A 10 inch quadcopter needs a propeller that turns anticlockwise seen from above.

It sits on the flat top of the motor, 16 mm across. From that face a 5 mm shaft stands up 19 mm, with M5 thread on the upper 10 mm. A washer 10 mm wide and 1 mm thick and a locknut 6.2 mm high clamp the hub. The next rotor of the same size is centred 272 mm away.

In hover it gives 7.6 N at about 5,750 rpm. At full power it gives 30 N at 11,500 rpm for 0.55 N m, and it may reach 13,000 rpm. It flies outdoors in damp air and gets knocked about, so users replace it often. Make 1,200 a year, plus spares.

Three blades on a 254 mm circle leave 18 mm to the next rotor. The pitch is 140 mm, so at 11,500 rpm the pitch speed is 27 m/s. The chord is widest, about 27 mm, at a third of the radius, and the blade thins from 4.3 mm near the hub to about 1.2 mm at the tip.

Volume and spares justify a mould. I choose glass-filled nylon for its toughness. The mould opens along the shaft, so the blade's slope is capped at 0.6 near the root, edges keep a 0.5 mm land and the hub has 1° of draft.

The hub is 18 mm across and 10 mm high, which puts the nut fully on the thread. Six pockets from below keep its walls thin, and the bore is reamed to 5.05 mm.

Each root sinks 1 mm to the hub's mid-height, so the blade's outward pull works against thrust bending. Root fillets are 1.8 mm. I estimate 23 MPa there at full power, still to be tested.

The part in CadQuery (millimetres):

```python
"""Propeller CCW. z = 0 is the mould's parting, 6 mm above the motor's flat top."""

import math
import cadquery as cq

PROP_R, PROP_PITCH, BLADES = 127, 140, 3
HUB_D, HUB_BORE, HUB_BELOW, HUB_ABOVE, DRAFT = 18, 5.05, 6, 4, 1
POCKETS, POCKET_D, POCKET_R, POCKET_DEPTH = 6, 2.8, 5.6, 7.5  # the hub is cored from below, with a spoke behind each blade
EDGE_LAND, STEEPEST, CROSSING = 0.5, 0.6, 0.45
ROOT_FILLET, ROOT_TWIST, ROOT_DROP, ROOT_END = 1.8, 0.03, 1, 28  # the root flattens and sinks to the hub's middle, so the blade's pull works against its thrust
BLADE = [  # radius, leading edge, trailing edge, thickness, camber
    (3, 4.5, 4.5, 5, 0), (15.5, 8.7, 7.7, 4.3, 0.3), (28, 11.3, 10.3, 3.5, 0.8), (40.5, 12.7, 11.3, 3, 1.1), (53, 13, 10.8, 2.7, 1.1), (65.5, 12.7, 9.3, 2.4, 1),
    (78, 11.8, 7.7, 2.1, 0.9), (90.5, 10.6, 6.3, 1.8, 0.7), (103, 9.1, 5.2, 1.6, 0.6), (115.5, 7.3, 4.3, 1.4, 0.4), (128, 5, 3.6, 1.2, 0.3)]
TAPER = math.tan(math.radians(DRAFT))


def mean_line(station, u):
    """Across and height of a blade's mean line, u running from the leading edge (0) to the trailing edge (1)."""
    r, lead, trail, _, camber = station
    slope, drop = min(PROP_PITCH / (2 * math.pi * r), STEEPEST, r * ROOT_TWIST), ROOT_DROP * max(0, 1 - (r / ROOT_END) ** 2)
    return lead - u * (lead + trail), (CROSSING - u) * (lead + trail) * slope + 4 * camber * (u * (1 - u) - CROSSING * (1 - CROSSING)) - drop


def aerofoil(station):
    r, thick, us = station[0], station[3], (0, 0.06, 0.16, 0.32, 0.5, 0.7, 0.87, 1)
    half = lambda u: (EDGE_LAND + (thick - EDGE_LAND) * u ** 0.7 * (1 - u) / 0.316) / 2
    upper, lower = ([(mean_line(station, u)[0], mean_line(station, u)[1] + side * half(u)) for u in us] for side in (1, -1))
    return (
        cq.Workplane("YZ", origin=(r, 0, 0))
        .spline(upper)
        .lineTo(*lower[-1])
        .spline(lower[::-1])
        .close()
        .val()
    )


r = HUB_D / 2
hub = (
    cq.Workplane("XZ")
    .polyline([(0, -HUB_BELOW), (r - HUB_BELOW * TAPER, -HUB_BELOW), (r, 0), (r - HUB_ABOVE * TAPER, HUB_ABOVE), (0, HUB_ABOVE)])
    .close()
    .revolve(360, (0, 0), (0, 1))
    .rotate((0, 0, 0), (0, 0, 1), 180)  # the seam lies away from the blade
)
tip = (
    cq.Workplane("XY")
    .polyline([(PROP_R, -10), (PROP_R - 0.1, 2), (PROP_R - 9, 11), (PROP_R + 5, 11), (PROP_R + 5, -10)])
    .close()
    .extrude(6, both=True)
    .edges(cq.selectors.NearestToPointSelector((PROP_R - 0.1, 2, 0)))
    .fillet(6)
)
reach = PROP_R + 10
spread = reach * math.tan(math.pi / BLADES)
third = cq.Workplane("XY").polyline([(0, 0), (reach, -spread), (reach, spread)]).close().extrude(20, both=True)

blade = (  # with its third of the hub
    cq.Workplane(obj=cq.Solid.makeLoft([aerofoil(station) for station in BLADE]))
    .union(hub)
    .edges()
    .filter(lambda e: e.geomType() == "BSPLINE" and math.hypot(e.Center().x, e.Center().y) < r + 0.1)
    .fillet(ROOT_FILLET)
    .cut(tip)
    .intersect(third)
)
others = cq.Workplane("XY").newObject(
    [blade.val().rotate(cq.Vector(0, 0, 0), cq.Vector(0, 0, 1), i * 360 / BLADES) for i in range(1, BLADES)]
)

bore = cq.Workplane("XY", origin=(0, 0, -HUB_BELOW)).circle(HUB_BORE / 2).extrude(HUB_BELOW + HUB_ABOVE)
pocket = cq.Solid.makeCone(POCKET_D / 2, POCKET_D / 2 - POCKET_DEPTH * TAPER, POCKET_DEPTH)
pockets = (
    cq.Workplane("XY", origin=(0, 0, -HUB_BELOW))
    .polarArray(POCKET_R, 180 / POCKETS, 360, POCKETS)
    .eachpoint(lambda loc: pocket.moved(loc), True)
)

result = blade.union(others).cut(bore).cut(pockets)
```
